Wheel body for a light trolley that carries a brush through dusty steel ducts at walking pace. The soft tyre is bought; this is what it sits on. Stations count outward from the foot of the axle's shoulder.

- Axle: a fixed steel shoulder screw, 7.98 mm in diameter and 12 mm long, with a head 13 x 5.5 mm.
- Inboard, at station 0, is a flat steel face that the wheel may touch only near the axle, within 12 mm diameter.
- Tyre: sponge rubber, 50 mm outside, 23.6 mm bore, 13 mm wide. It must not creep off sideways.
- Nothing may stand out more than 0.5 mm beyond the screw's head.
- Load up to 20 N. No lubrication, as grease would collect dust.
- Quantity: 1200 a year.

Running dry on steel decides the material: acetal needs no bush and no grease. At 20 N over 8 x 11.6 mm the bearing pressure is only 0.2 MPa. The body is round throughout, so it is turned from bar, and 1200 a year doesn't call for a mould.

The hub is 11.6 mm long on a 12 mm shoulder, which leaves 0.4 mm of end play, and the bore is 8.2 mm. The hub's inner end is a 12 mm pad. The flange behind it stands back 1 mm, so only the pad can rub.

The tyre stretches 0.4 mm onto a 24 mm rim, in a groove 13 mm wide. Flanges of 30 mm, about 1.6 mm thick, keep it from walking off and stay far below the tread.

The screw's head lies in a 14 mm recess, flush with the outer face to within the 0.2 mm of play on each side, so it adds next to no width.

The model, in CadQuery:

```python
"""Trolley wheel. A flanged rim for the tyre; the pin's head lies in a recess."""

import cadquery as cq

ROLLER_D = 50
ROLLER_W = 17.3
ROLLER_BORE = 8.2
ROLLER_PIN_L = 12
ROLLER_PLAY = 0.2
ROLLER_RECESS = 14
RIM_D = 24
RIM_FLANGE_D = 30
TYRE_START = 2.7
TYRE_W = 13
AXLE_D = 12


def revolved(*points):
    """Round piece from the (diameter, z) corners of its half section."""
    return (
        cq.Workplane("XZ")
        .polyline([(d / 2, z) for d, z in points])
        .close()
        .revolve(360, (0, 0), (0, 1))
    )


def groove(inner_d, outer_d, z, width):
    return revolved((inner_d, z), (outer_d, z), (outer_d, z + width), (inner_d, z + width))


ROLLER_HUB = ROLLER_PIN_L - 2 * ROLLER_PLAY

wheel = revolved(
    (ROLLER_BORE, 0), (AXLE_D, 0), (AXLE_D + 2, 1), (RIM_FLANGE_D - 1, 1), (RIM_FLANGE_D, 1.5), (RIM_FLANGE_D, ROLLER_W - 0.5), (RIM_FLANGE_D - 1, ROLLER_W),
    (ROLLER_RECESS, ROLLER_W), (ROLLER_RECESS, ROLLER_HUB), (ROLLER_BORE, ROLLER_HUB),
).cut(groove(RIM_D, ROLLER_D, TYRE_START, TYRE_W))

result = wheel
```
